Two plates, 17 mm apart, hold a gripper's soft finger and form its lever. This is the one that must grip the pins; the opposite plate is bonded to their far ends. With the pivot pin as datum, x outwards and y along the finger, the second pin is at (−14.9, 1.5) mm. Both are 3 mm dowels to m6.

M3 screws pass at (−11.55, 13.3), (6.95, 13.3) and (6.4, −1.0) mm, each clamping a 5 mm sleeve with about 1 kN. The second pin brings up to 172 N from a link when the finger is knocked, shared by the two plates. The same plate should serve left-hand and right-hand fingers. Juice gets everywhere, and 2,000 are needed a year.

Sheet is enough here, because the gripping forces run in the plate's own plane. I laser cut it from 1.5 mm 6061-T6, then tumble and anodise it. The outline stays close to the holes: 29 mm wide across the finger, with an ear of 4.9 mm radius round the second pin.

A laser hole isn't accurate enough to grip a dowel, so both pin holes are reamed to 2.98 mm in a jig, which also fixes their distance. They have a 0.2 mm lead-in on both faces, so the plate can be turned over for the other hand. That leaves 1.1 mm of grip. Half the link's load on it is 86 / (3 × 1.1) = 26 MPa, which is light, but so short a seat can't keep a pin square by itself; the opposite plate does that.

The screw holes are 3.2 mm. Two more of the same size lie between the upper pair.

The part in CadQuery (millimetres):

```python
"""Inner plate. Grips both pins, which stand out alike on both sides of the holder."""

from math import acos, atan2, cos, degrees, hypot, radians, sin, sqrt
import cadquery as cq

PRESS_D = 2.98  # reamed seat that grips a pin; each pin has one, and slips through all else
SHEET_LEAD_IN = 0.2
M3_CLEAR = 3.2
PLATE_T = 1.5
FINGER_X = -2.3  # the finger's centre line
ROOT_SCREW_Y, ROOT_SCREW_PITCH, SPARE_PITCH = 13.3, 18.5, 6
LEVER = (-14.9, 1.5)  # upper link pin
TIE_R, TIE_ANGLE = 6.5, -9  # the screw that ties the plates beside the pivot
PLATE_TOP, PLATE_TOP_W = 19, 29
PLATE_HIP = (14.7, 5)
PLATE_FOOT_Y, PLATE_FOOT_X = -4.9, (-1.5, 7.6)
PLATE_WAIST_Y, PLATE_WAIST_X = -2.4, -4.8
EAR_R = 4.9
PLATE_CORNER_R, PLATE_BLEND_R = 1, 3


def polar(radius, angle):
    return radius * cos(radians(angle)), radius * sin(radians(angle))


TIE = polar(TIE_R, TIE_ANGLE)
ROOT_SCREWS = [(FINGER_X + side * ROOT_SCREW_PITCH / 2, ROOT_SCREW_Y) for side in (-1, 1)]
SPARE_HOLES = [(FINGER_X + side * SPARE_PITCH / 2, ROOT_SCREW_Y) for side in (-1, 1)]
HOLDER_SCREWS = [*ROOT_SCREWS, TIE]
HOLDER_PINS = [(0, 0), LEVER]


def round_edges(part, d):
    return part.edges("%CIRCLE").filter(lambda e: abs(2 * e.radius() - d) < 1e-3)


def corners_at(part, points):
    return part.edges("|Z").filter(
        lambda e: any(hypot(e.Center().x - x, e.Center().y - y) < 1e-3 for x, y in points)
    )


def side_plate():
    top = [(FINGER_X + side * PLATE_TOP_W / 2, PLATE_TOP) for side in (1, -1)]
    foot = [(x, PLATE_FOOT_Y) for x in PLATE_FOOT_X]
    waist = (PLATE_WAIST_X, PLATE_WAIST_Y)
    ear_in = (LEVER[0] + sqrt(EAR_R**2 - (LEVER[1] - PLATE_WAIST_Y) ** 2), PLATE_WAIST_Y)
    dx, dy = top[1][0] - LEVER[0], top[1][1] - LEVER[1]
    ear_x, ear_y = polar(EAR_R, degrees(atan2(dy, dx) + acos(EAR_R / hypot(dx, dy))))
    ear_out = (LEVER[0] + ear_x, LEVER[1] + ear_y)
    body = (
        cq.Workplane("XY")
        .moveTo(*ear_in)
        .polyline([waist, *foot, PLATE_HIP, *top, ear_out], includeCurrent=True)
        .threePointArc((LEVER[0], LEVER[1] - EAR_R), ear_in)
        .close()
        .extrude(PLATE_T)
    )
    body = corners_at(body, top).fillet(PLATE_CORNER_R)
    return corners_at(body, [ear_in, waist, *foot, PLATE_HIP]).fillet(PLATE_BLEND_R)


plate = (
    side_plate()
    .faces(">Z")
    .workplane(origin=(0, 0, 0))
    .pushPoints([*HOLDER_SCREWS, *SPARE_HOLES])
    .hole(M3_CLEAR)
    .faces(">Z")
    .workplane(origin=(0, 0, 0))
    .pushPoints(HOLDER_PINS)
    .hole(PRESS_D)
)
plate = round_edges(plate, PRESS_D).chamfer(SHEET_LEAD_IN)  # on both faces, since a plate serves left and right

result = plate
```
